A quadcopter's battery should come and go as one unit, by hand, through the open nose. Design the carrier. Datum: centre of the floor it stands on, z up and out.

It slides in a guide of x −22 to 20.8, y −20.6 to 22.2, with corners limited to a radius of 27.8. The −x side is shut by the guide's wall from y −15 to 15. When the nose closes, two stops come down to z 123, at y 11.5 and beyond x ±17; they keep the carrier home.

The pack is 78 tall and 38 x 38, with 3 mm corners, 222 g. It stands on a 3 mm rubber pad and is held by a 15 mm strap, 1.2 mm thick and lapped on the −x side. Its leads leave the top near y −17 and end in a plug 15.6 wide. Above the pack, carry an extra 100 g in as large a pocket as fits. Full thrust is about 6 g downward; crashes push upward. 300 a year.

I treat it as an open frame with three storeys: pack, load, handle. Sintered nylon forms the pockets and strap passage without tooling.

The outline leaves 0.4 mm to the guide on every side. The guide is off-centre in its round limit of 27.8 mm. A sled put in half a turn round would have to shift sideways, and its corners would then pass that limit, so it jams. A quarter turn is not surely stopped by the outline: it needs a shift of only 1 mm, and the corners then pass the limit by about 0.25 mm, which sintering can vary away. The stops would then miss a plain handle. So two horns behind the handle rise 3 mm above it, to z 125.4. After a quarter turn one of them stands under a stop and holds it 2.4 mm too high: the nose doesn't shut, and the pilot has to turn the sled. The right way round, the horns stand 2.5 mm clear between the stops. The nose's designer is asked to keep the room above them free up to z 126.5. The lower edge has a 1.5 mm chamfer to find the guide.

The pack goes in from the front against a 1.6 mm spine between two flanges. The strap runs behind the spine in a recess, so it doesn't rub on the guide. A 2 mm deck sits 0.6 mm above the pack and stops it in a crash; a notch lets the leads past.

Over the deck the pocket is 39.6 x 32.7 x 16 mm, with a 2 mm lip on the −x side, where the guide's wall keeps the load in. A stiff load has to pass over the lip, so it can be 14 mm high, or 18 cm³: 100 g has to be something dense, such as steel.

Beside the horns the handle's top is at 122.4, just under the stops, with a finger opening 34 mm wide and nearly 16 high.

The part in FreeCAD (millimetres):

```python
"""Battery sled."""

import FreeCAD as App
import Part
from FreeCAD import Vector

BODY_L = 143.4
PACK_W, PACK_L, PACK_R, PACK_PLAY = 38, 78, 3, 0.6
PAD_T = 3
STRAP_W = 15
SLED_LEFT, SLED_RIGHT, SLED_FRONT, SLED_BACK, SLED_R = -21.6, 20.4, -20.2, 21.8, 27.3  # its outline, off-centre like the guide
SLED_T, SLED_WALL, SPINE_T, SPINE_W, FLANGE_Y, SLED_LEAD = 2, 1.2, 1.6, 26, 11, 1.5
DECK_Z = SLED_T + PAD_T + PACK_L + PACK_PLAY  # the deck stops the pack in a crash
POCKET_FRONT, POCKET_H, POCKET_LIP = -13.7, 16, 2  # for the rated load, above the deck
ROOF_Z = DECK_Z + SLED_T + POCKET_H + SPINE_T
STRAP_Z = SLED_T + PAD_T + PACK_L / 2
HANDLE_Y, HANDLE_W, HANDLE_T = 11.5, 6, 3.4  # the handle ends 0.6 under two stops in the nose
HORN_H = 3  # two horns rise that far above the handle, and keep the nose from shutting on a sled turned a quarter
BAY_Z = 21
XT60_W = 15.6


def sled_way(grow):
    """The sled's outline without its cut corners, that much larger all round."""
    return Part.makePlane(SLED_RIGHT - SLED_LEFT + 2 * grow, SLED_BACK - SLED_FRONT + 2 * grow,
                          Vector(SLED_LEFT - grow, SLED_FRONT - grow, 0))


def strap_outline(grow):
    """Round the pack and the sled's spine, that much further out."""
    corner = PACK_W / 2 - PACK_R
    side = [(corner, -corner), (corner, corner), (SPINE_W / 2, corner + SPINE_T)]
    points = [Vector(x, y, 0) for x, y in side + [(-x, y) for x, y in reversed(side)]]
    return Part.Face(Part.makePolygon(points + points[:1])).makeOffset2D(PACK_R + grow)


def rounded_box(length, width, height, corner, axis):
    """A box with its four edges along the axis rounded like the pack's."""
    box = Part.makeBox(length, width, height, corner)
    edges = [e for e in box.Edges if abs(e.tangentAt(e.FirstParameter).dot(axis)) > 0.99]
    return box.makeFillet(PACK_R, edges)


wide, back, height = 2 * SLED_R, PACK_W / 2, BODY_L - BAY_Z
pocket_z, front = DECK_Z + SLED_T, POCKET_FRONT - SLED_WALL

sled = sled_way(0).extrude(Vector(0, 0, ROOF_Z)).common(Part.makeCylinder(SLED_R, ROOF_Z))
sled = sled.makeChamfer(SLED_LEAD, [e for e in sled.Edges if e.CenterOfMass.z < 0.01])

# the pack goes in from the front, against the spine and between its two flanges
pack_w = PACK_W + PACK_PLAY
sled = sled.cut(rounded_box(pack_w, PACK_W, DECK_Z - SLED_T, Vector(-pack_w / 2, -back, SLED_T), Vector(0, 0, 1)))
sled = sled.cut(Part.makeBox(wide, wide, DECK_Z - SLED_T, Vector(-wide / 2, FLANGE_Y - wide, SLED_T)))

# the strap passes behind the spine, between a runner at each edge
sled = sled.cut(Part.makeBox(SPINE_W, wide, ROOF_Z, Vector(-SPINE_W / 2, back + SPINE_T, 0)))

# the strap's waist
waist_h = STRAP_W + 1
waist_w = SPINE_W + 2 * PACK_R
core = strap_outline(0).extrude(Vector(0, 0, waist_h))
core = core.common(Part.makeBox(waist_w, wide, waist_h, Vector(-waist_w / 2, -wide / 2, 0)))
waist = Part.makeBox(wide, wide, waist_h, Vector(-wide / 2, -wide / 2, 0)).cut(core)
sled = sled.cut(waist.translated(Vector(0, 0, STRAP_Z - waist_h / 2)))

# the payload's pocket, which the guide's wall shuts on the -x side
sled = sled.cut(rounded_box(wide, back - POCKET_FRONT, POCKET_H,
                            Vector(SLED_RIGHT - SLED_WALL - wide, POCKET_FRONT, pocket_z), Vector(0, 0, 1)))
sled = sled.fuse(Part.makeBox(SLED_WALL, back - PACK_R - POCKET_FRONT, POCKET_LIP,
                              Vector(SLED_LEFT, POCKET_FRONT, pocket_z))).removeSplitter()

# the pack's leads rise through a notch in the deck, in front of the pocket
sled = sled.cut(Part.makeBox(wide, wide, wide, Vector(-wide / 2, front - wide, pocket_z)))
sled = sled.cut(Part.makeBox(XT60_W, wide, 3 * SLED_T, Vector(-XT60_W / 2, front - wide, pocket_z - 1.5 * SLED_T)))

# the handle, buttressed from the spine
profile = [(HANDLE_Y - HANDLE_W / 2, ROOF_Z), (back - 1, ROOF_Z),
           (HANDLE_Y + HANDLE_W / 2, height), (HANDLE_Y - HANDLE_W / 2, height)]
points = [Vector(-SLED_RIGHT, y, z) for y, z in profile]
handle = Part.Face(Part.makePolygon(points + points[:1])).extrude(Vector(2 * SLED_RIGHT, 0, 0))
sled = sled.fuse(handle).removeSplitter()
grip_w = 2 * (SLED_RIGHT - HANDLE_T)
sled = sled.cut(rounded_box(grip_w, wide, height - HANDLE_T - ROOF_Z, Vector(-grip_w / 2, 0, ROOF_Z), Vector(0, 1, 0)))

# the horns, which a quarter turn brings under the stops
horns = [Part.makeBox(HANDLE_W, SLED_BACK - HANDLE_Y, HANDLE_T + HORN_H,
                      Vector(side * HANDLE_Y - HANDLE_W / 2, HANDLE_Y, height - HANDLE_T)) for side in (1, -1)]
sled = sled.multiFuse(horns).removeSplitter()

result = sled
Part.show(result)
```
